This part joins a linear carriage under a slotted deck to a pusher above it; the datum is the centre of the carriage's top face, with x pointing away from the dock's middle. The carriage has four M3 threads on 16 x 15 mm (x by y), the pusher's flange rests 64.5 mm up with M3 screws at x 12.5, y ±59, and a rack sits with its underside 5 mm up on M3 screws at x ±12, y 13.6. The deck lies 28 to 31 mm up, its slots at y ±48, at least 4.5 mm wide, end at x 2 when the pusher is fully in, and the deck between them must pass through the part; the drive presses with up to 30 N along x, as high as 60 mm, rubber stops meet the part just above the carriage, and 300 are needed a year.

The deck has to pass through the middle, so the part is a hat section that is open at the top: a floor on the carriage, a fin through each slot and a tab turned outward under the pusher. Folded from one 1.5 mm sheet of 5052-H32, it needs no joints and no tooling.

Each fin has at least 1.5 mm of air on either side in its slot. At its foot it is as long as the floor, 40 mm. By 23 mm up it has tapered to the strip from x 5 to x 20, which stays 3 mm clear of the slot's end. Even if one fin takes the whole force, that strip sees 30 x (60 - 23)/(1.5 x 15²/6) = 20 MPa, far below yield. The weakest section is the floor, which the same force twists between fin and carriage. Across the two standoff holes it is 40 - 2 x 4.2 = 31.6 mm wide and sees a shear of 3 x 30 x 60/(31.6 x 1.5²) = 76 MPa, against a yield in shear of about 110 MPa.

The floor's end edges meet the rubber stops. The 4.2 mm holes take clinched nuts in the tabs and clinched standoffs under the rack, because 1.5 mm is too thin for a good M3 thread.

CAD program (CadQuery, mm):

```python
"""Pusher carrier."""

import cadquery as cq

SHEET = 1.5
TRAY_Z = 102
BAR_FACE = 249
FIN = 48
PUSHER_TOP = 178
PARKED, CARRIER_LENGTH, TAB_SCREW = 248, 40, (12.5, 59)
CARRIAGE_H = 10
CARRIAGE_HOLES = (16, 15)
MODULE = 1
TEETH = 18
PITCH_R = MODULE * TEETH / 2
RACK_SCREWS = (24, 4.6)
SIDES = (1, -1)  # the two signs of mirrored features

CARRIER_Z = TRAY_Z + CARRIAGE_H


def make_carrier():
    """A hat section on the carriage: x points outward, and the two fins rise through the deck."""
    floor, high = FIN - 1.5 * SHEET, PUSHER_TOP - CARRIER_Z - 5 * SHEET
    half, inner, shoulder = CARRIER_LENGTH / 2, BAR_FACE + 4 - PARKED, 20
    wall = floor + 2 * SHEET  # outer face of the fin
    bend = 2 * SHEET  # outer bend radius, and the height where the fin's flat begins
    top = high + 2 * bend
    tab = wall + SHEET  # where the tab's flat begins

    # half of the hat section, mirrored to the other side
    body = (
        cq.Workplane("YZ")
        .moveTo(0, 0)
        .lineTo(floor, 0)
        .tangentArcPoint((wall, bend), relative=False)
        .lineTo(wall, bend + high)
        .tangentArcPoint((tab, top - SHEET), relative=False)
        .lineTo(tab + 16, top - SHEET)
        .lineTo(tab + 16, top)
        .lineTo(tab, top)
        .tangentArcPoint((wall - SHEET, bend + high), relative=False)
        .lineTo(wall - SHEET, bend)
        .tangentArcPoint((floor, SHEET), relative=False)
        .lineTo(0, SHEET)
        .close()
        .extrude(half, both=True)
        .mirror("XZ", union=True)
    )

    # the fins slope up to the shoulder and are narrow above it
    relief = (
        cq.Workplane("XZ")
        .polyline([(-half, bend + 6), (inner, bend + shoulder), (inner, top + 1), (-half, top + 1)])
        .close()
        .extrude(2 * FIN, both=True)
    )

    return (
        body.cut(relief)
        .copyWorkplane(cq.Workplane("XY", origin=(0, 0, top)))
        .rarray(*CARRIAGE_HOLES, 2, 2)
        .hole(3.4)
        .copyWorkplane(cq.Workplane("XY", origin=(0, 0, top)))
        .pushPoints([(side * RACK_SCREWS[0] / 2, PITCH_R + RACK_SCREWS[1]) for side in SIDES])
        .hole(4.2)
        .copyWorkplane(cq.Workplane("XY", origin=(0, 0, top)))
        .pushPoints([(TAB_SCREW[0], side * TAB_SCREW[1]) for side in SIDES])
        .hole(4.2)
    )


result = make_carrier()
```
